This part carries the swivel castor behind a two-wheeled robot. Datum: x forward from the axle, z up from the floor, y 0 on the centre line.

- Chassis: 4 mm plate, top at z 22, rear edge at x −170, with 4.5 mm holes at (−160, 0) and (−146, 0).
- A circuit board lies over the chassis with its underside at z 32, back to x −167.5.
- Castor: top of its plate at z 38, swivel at x −208, four M4 holes on 33.5 (along x) × 23 mm.
- The castor turns endlessly. Its 31 mm wheel, 11 mm wide, trails the swivel by 16 mm and must clear this part all round.
- At worst the whole robot, 20 N, lands on the castor wheel.
- Quantity: 20 a year, one on each robot.

The castor's plate sits 16 mm above the chassis, so a flat strip won't do. I crank one up by 16 mm: aluminium 5052-H32, 2.5 mm thick and 32 mm wide, laser-cut and bent twice.

With 20 N on the trailing wheel, the strip is pushed up against its rear screw, with a lever of 224 − 160 = 64 mm. That gives 1280 N mm on a section modulus of 29 mm³ beside the hole, or 45 MPa, well below the alloy's yield.

The slope is 55°. When the castor swings right forward, its wheel passes 4.6 mm from the sloping part. The lower leg reaches only z 24.5, which leaves room for nuts under the board.

The castor's front holes lie about 4.5 mm from the start of a bend and would be pulled oval, so the castor's four holes are drilled after bending. They are countersunk from above.

CAD program (CadQuery, mm):

```python
"""Outrigger. x and y are as in the brief, but z = 0 is the chassis's top, 22 mm above the floor."""

import math
import cadquery as cq

M4_CLEAR = 4.5
PLATE = 4
CHASSIS_Z = 18
DECK = CHASSIS_Z + PLATE
RIG_T, RIG_W, RIG_CORNER, RIG_BEND_R, RIG_SLOPE = 2.5, 32, 4, 2.5, 55
RIG_TAIL, RIG_KNEE, RIG_TOE = -229.5, -182.5, -139
RIG_SCREWS = [(-160, 0), (-146, 0)]
CASTOR_X = -208
CASTOR_H = 38
CASTOR_HOLES = (33.5, 23)
CASTOR_SINK = 7.6  # for DIN 963 M4

RIG_RISE = CASTOR_H - DECK
RIG_HEEL = RIG_KNEE + RIG_RISE / math.tan(math.radians(RIG_SLOPE))
CASTOR_SCREWS = [(CASTOR_X + i * CASTOR_HOLES[0] / 2, j * CASTOR_HOLES[1] / 2) for i in (-1, 1) for j in (-1, 1)]

# The knee and heel are on the strip's middle line; its faces turn this far to either side of them.
shift = RIG_T / 2 * math.tan(math.radians(RIG_SLOPE / 2))
knee_top, knee_under = (RIG_KNEE + shift, RIG_RISE + RIG_T), (RIG_KNEE - shift, RIG_RISE)
heel_top, heel_under = (RIG_HEEL + shift, RIG_T), (RIG_HEEL - shift, 0)


def bend_edge(point):
    """Selects the edge across the strip at a corner of its side view."""
    return cq.selectors.NearestToPointSelector((point[0], 0, point[1]))


rig = (
    cq.Workplane("XZ")
    .polyline([
        (RIG_TAIL, RIG_RISE + RIG_T), knee_top, heel_top, (RIG_TOE, RIG_T),
        (RIG_TOE, 0), heel_under, knee_under, (RIG_TAIL, RIG_RISE),
    ])
    .close()
    .extrude(RIG_W / 2, both=True)
    .edges(bend_edge(knee_top) + bend_edge(heel_under))
    .fillet(RIG_BEND_R + RIG_T)
    .edges(bend_edge(knee_under) + bend_edge(heel_top))
    .fillet(RIG_BEND_R)
    .edges("|Z")
    .fillet(RIG_CORNER)
)
rig = (
    rig.copyWorkplane(cq.Workplane("XY", origin=(0, 0, RIG_RISE + RIG_T)))
    .pushPoints(CASTOR_SCREWS)
    .cskHole(M4_CLEAR, CASTOR_SINK, 90)
)
rig = (
    rig.copyWorkplane(cq.Workplane("XY", origin=(0, 0, RIG_T)))
    .pushPoints(RIG_SCREWS)
    .hole(M4_CLEAR)
)

result = rig
```
